The middle finger of a robot hand needs a soft grip surface on its first link. It handles jars and tools that may be oily, with about 8 N.

Take the knuckle axis as datum. The link's seat is a flat face 4.3 mm to the palm side, 19 mm wide at the knuckle and 17.8 mm wide at the next axis, 41 mm on. Keep 7.8 mm from the first axis and 7.3 mm from the second. In the face is an opening 11 mm wide, from 11.5 to 29.5 mm, which must be covered but stay reachable for repair.

Three cords enter the link at the knuckle end, within 3 mm of the middle line, and need room in a fist. A needle has to reach a hole on the middle line at 35.4 mm. The joints bend 95° and 105°, and the next link's pad is 3.1 mm thick. 50 a year.

Grip on oily things points to NBR rubber, pressed in a two-part mould. The cavity forms the skin and the core the flat back, so the mould parts at the seat.

The pad is 3.1 mm thick in the middle, level with the next one, and its sides leave the seat almost square, so there's no feather edge to peel. It runs from 6.6 to 34.5 mm, clear of both hinges. The knuckle end falls away over its last 2.9 mm. At the second hinge that is too little for a full fist: two such ends, 6.0 mm from the axis, would meet at a bend of 98° and overlap by 1.2 mm at 105°. So this pad begins 6.5 mm from that axis and slopes straight from 0.6 mm thick to the full 3.1 mm at 9.9 mm from it. The next pad's designer is asked for the same end, which leaves 0.1 mm between them at 105°. With the fuller end that the next pad has now, the two would still meet at 102°.

A key on the back, 1 mm high, fills the link's opening with 0.1 mm to spare all round. It places the pad, takes the shear of a grip and lets the adhesive be a peelable one.

At the knuckle end a recess 9.6 mm wide leaves only 0.9 mm of rubber, for the cords. A 1.3 mm slot in the other end lets the needle in.

The part in CadQuery (millimetres):

```python
"""Long proximal pad."""

import math
import cadquery as cq

MCP_RADIUS, MCP_WIDTH = 7.5, 19
PIP_RADIUS, PIP_WIDTH = 7, 17.8
GAP = 0.3
PALM_FACE = -4.3
PAD_H = 3.1
FIST_EDGE = 6.5  # from the second hinge's axis to the pad's end; the next pad needs the same, so that they clear each other at 105 degrees
CHAMBER = 5.5
CHAMBER_END = 11.5
KEY_H = 1
PAD_NICK = (3.6, 1.3)  # the slot across a proximal pad's upper edge
LENGTH = 41


def pad_edge(radius):
    """Where a link's palm face comes clear of the hinge's barrel."""
    return math.sqrt((radius + GAP) ** 2 - PALM_FACE ** 2)


def pad_side(start, end):
    """A pad seen from the side: its knuckle end falls away in a curve, and the other in a straight slope that gives the next pad room in a full fist."""
    y = PALM_FACE
    return (
        cq.Workplane("YZ")
        .moveTo(y - 0.6, start)
        .lineTo(5, start)
        .lineTo(5, end)
        .lineTo(y - 0.6, end)
        .lineTo(y - PAD_H - 0.4, end - 4)
        .lineTo(y - PAD_H - 0.4, start + 4)
        .sagittaArc((y - 0.6, start), -0.45)
        .close()
    )


def pad_curve(width):
    half = width / 2 - 0.1
    return [
        (half, PALM_FACE),
        (half - 0.1, PALM_FACE - PAD_H * 4 / 3),
        (0.1 - half, PALM_FACE - PAD_H * 4 / 3),
        (-half, PALM_FACE),
    ]


def make_long_proximal_pad():
    pad = (
        cq.Workplane("XY")
        .bezier(pad_curve(MCP_WIDTH))
        .close()
        .workplane(offset=LENGTH)
        .bezier(pad_curve(PIP_WIDTH))
        .close()
        .loft(ruled=True)
    )
    side = pad_side(pad_edge(MCP_RADIUS) + 0.1, LENGTH - FIST_EDGE)
    pad = pad.intersect(side.extrude(12, both=True))

    # recess over the cords' mouth
    y, z = PALM_FACE - 0.9, pad_edge(MCP_RADIUS)
    recess = (
        cq.Workplane("YZ")
        .polyline([(y, 0), (y, z + 1.8), (y - PAD_H, z + 3), (y - PAD_H, 0)])
        .close()
        .extrude(4.8, both=True)
    )

    # a nick for the needle that turns the coupling cords
    nick = (
        cq.Workplane("XZ", origin=(0, 0, LENGTH - pad_edge(PIP_RADIUS)))
        .slot2D(*PAD_NICK, angle=90)
        .extrude(10)
    )

    # key
    key = cq.Workplane("XY", origin=(0, PALM_FACE, CHAMBER_END + 0.1)).box(
        2 * (CHAMBER - 0.1),
        KEY_H,
        LENGTH - 2 * (CHAMBER_END + 0.1),
        centered=(True, False, False),
    )
    return pad.cut(recess).cut(nick).union(key)


result = make_long_proximal_pad()
```
